A drone's side guard needs an upper member that ties the tops of its standoffs together and holds bumpers down.

Coordinates are for the right side, from the drone's centre, x right, y forward; each point repeats at -y.
- Eight standoffs, 5 mm across with M3 threads, at (294, 58), (291.3, 201.8), (228.2, 285.5) and (123.5, 291).
- Sockets of the cage rods stand on six of them and need 4.2 mm holes against turning at (302.7, 60.5), (233.7, 292.6) and (127.5, 299.1).
- Bumpers and a pod, 40 mm high like the standoffs, are clamped beneath it.
- The rotors sweep 114.5 mm round (170, 150), below it; keep the space over them open.
- Pressed against a roof, the drone puts 35 N into the cage, shared by two guards.
- It sits high and far out, so every gram counts. 40 a year.

The standoffs already carry this piece at eight places, so it can be thin. I use 1 mm 7075-T6 sheet, routed to a C-shaped band 23 mm wide. The band's middle line is about 872 mm long, which gives 872 x 23 x 1 mm, or roughly 56 g; 2 mm sheet would double that.

The band runs straight along the side and turns 116 degrees round each corner on radii of 117 and 140 mm about (170, 176). That takes in all the standoffs and the sockets' holes, and keeps the inner edge 2.5 mm outside the blade circle. Toward the drone's middle it stays open, where no standoff stands.

The four corners at its two ends have a 6 mm radius, since people lift the drone by its guards. Screw holes are 3.2 mm. The six 4.2 mm holes set each socket's heading, so no rod has to be aimed by eye.

CAD program (FreeCAD, mm):

```python
"""Upper ring."""

import math
import FreeCAD as App
import Part
from FreeCAD import Vector

MOTOR_X = 170
M3_CLEAR = 3.2  # plates
RING_CENTRE = (MOTOR_X, 176)
RING_IN = 117
RING_OUT = 140
TOP_RING_T = 1
RING_END = 116  # degrees round the corner
POST_R = 124
CORNER_ANGLE, POST_STEP = 62, 50
SIDE_POST_Y = 58
ROD_D = 2.5
ROD_SEAT = 16
CAGE = (32, 33, 136, 5.1)
PEG_AT = 9
PEG_HOLE = 4.2


def polar(radius, angle, centre=(0, 0)):
    return centre[0] + radius * math.cos(math.radians(angle)), centre[1] + radius * math.sin(math.radians(angle))


END_POST, CORNER_POST, MID_POST = (polar(POST_R, CORNER_ANGLE + k * POST_STEP, RING_CENTRE) for k in (1, 0, -1))
SIDE_POST = (RING_CENTRE[0] + POST_R, SIDE_POST_Y)
GUARD_POSTS = [(x, side * y) for x, y in (END_POST, CORNER_POST, MID_POST, SIDE_POST) for side in (1, -1)]


def ring_band():
    """The C-shaped band of the right guard."""
    x, y = RING_CENTRE
    up = Vector(0, 0, 1)

    def straight(radius):
        return Part.makeLine(Vector(x + radius, -y, 0), Vector(x + radius, y, 0))

    def upper_arc(radius):
        return Part.makeCircle(radius, Vector(x, y, 0), up, 0, RING_END)

    def lower_arc(radius):
        return Part.makeCircle(radius, Vector(x, -y, 0), up, 360 - RING_END, 360)

    def end(side):
        a, b = (Vector(*polar(radius, side * RING_END, (x, side * y)), 0) for radius in (RING_IN, RING_OUT))
        return Part.makeLine(a, b)

    outline = Part.Wire([
        straight(RING_OUT),
        upper_arc(RING_OUT),
        end(1),
        upper_arc(RING_IN),
        straight(RING_IN),
        lower_arc(RING_IN),
        end(-1),
        lower_arc(RING_OUT),
    ])
    band = Part.Face(outline).extrude(Vector(0, 0, TOP_RING_T))
    corners = [e for e in band.Edges if e.BoundBox.ZLength > TOP_RING_T / 2 and e.CenterOfMass.x < x]
    return band.makeFillet(6, corners)


class Bow:
    """A rod sprung between two standoffs: straight in its sockets, an arc between them, in a plane that leans inward."""

    def __init__(self, start, end, slope, lean, rise):
        ends = Vector(*start, 0), Vector(*end, 0)
        self.middle = (ends[0] + ends[1]) * 0.5
        self.along = (ends[1] - ends[0]).normalize()
        inward = self.along.cross(Vector(0, 0, 1))
        inward = inward * -math.copysign(1, inward.dot(self.middle))
        self.up = Vector(0, 0, math.cos(math.radians(lean))) + inward * math.sin(math.radians(lean))
        half, angle = math.dist(start, end) / 2, math.asin(math.sin(math.radians(slope)) / math.cos(math.radians(lean)))
        radius = (half * math.tan(angle) - rise) / (1 / math.cos(angle) - 1)
        self.foot = (half - ROD_SEAT * math.cos(angle), ROD_SEAT * math.sin(angle))
        self.knee = (radius * math.sin(angle), rise - radius * (1 - math.cos(angle)))
        self.crown = (0, rise)
        ways = [self.up * math.sin(angle) + self.along * (side * math.cos(angle)) for side in (1, -1)]
        self.heels = [p - Vector(w.x, w.y, 0).normalize() * PEG_AT for p, w in zip(ends, ways)]

    def point(self, u, v):
        return self.middle + self.along * u + self.up * v

    def path(self):
        foot_a, knee_a = self.point(-self.foot[0], self.foot[1]), self.point(-self.knee[0], self.knee[1])
        foot_b, knee_b = self.point(*self.foot), self.point(*self.knee)
        return Part.Wire([
            Part.makeLine(foot_a, knee_a),
            Part.Arc(knee_a, self.point(*self.crown), knee_b).toShape(),
            Part.makeLine(knee_b, foot_b),
        ])


def cage():
    """The three bows of one half of the cage, over z = 0."""
    slope, lean, rise, weave = CAGE
    outer = Bow((-SIDE_POST[0], -SIDE_POST[1]), END_POST, slope, lean, rise + weave / 2)
    inner = Bow((SIDE_POST[0], -SIDE_POST[1]), (-END_POST[0], END_POST[1]), slope, lean, rise - weave / 2)
    turned = outer.path().rotated(Vector(0, 0, 0), Vector(0, 0, 1), 180)
    a, b = turned.distToShape(inner.path())[1][0]
    crown = a + (a - b).normalize() * (ROD_D + 0.1)
    reach = CORNER_POST[0] - crown.x
    # the side rod lies in the same tie
    side = Bow(
        (CORNER_POST[0], -CORNER_POST[1]),
        CORNER_POST,
        slope,
        math.degrees(math.atan2(reach, crown.z)),
        math.hypot(reach, crown.z),
    )
    return inner, outer, side


def peg_holes():
    """Under the heels of the sockets on the right guard."""
    heels = [heel * turn for bow in cage() for turn in (1, -1) for heel in bow.heels]
    return [(heel.x, heel.y) for heel in heels if heel.x > 0]


def make_upper_ring():
    holes = [(x, y, M3_CLEAR / 2) for x, y in GUARD_POSTS]
    holes += [(x, y, PEG_HOLE / 2) for x, y in peg_holes()]
    return ring_band().cut([Part.makeCylinder(r, TOP_RING_T + 2, Vector(x, y, -1)) for x, y, r in holes])


result = make_upper_ring()
Part.show(result)
```
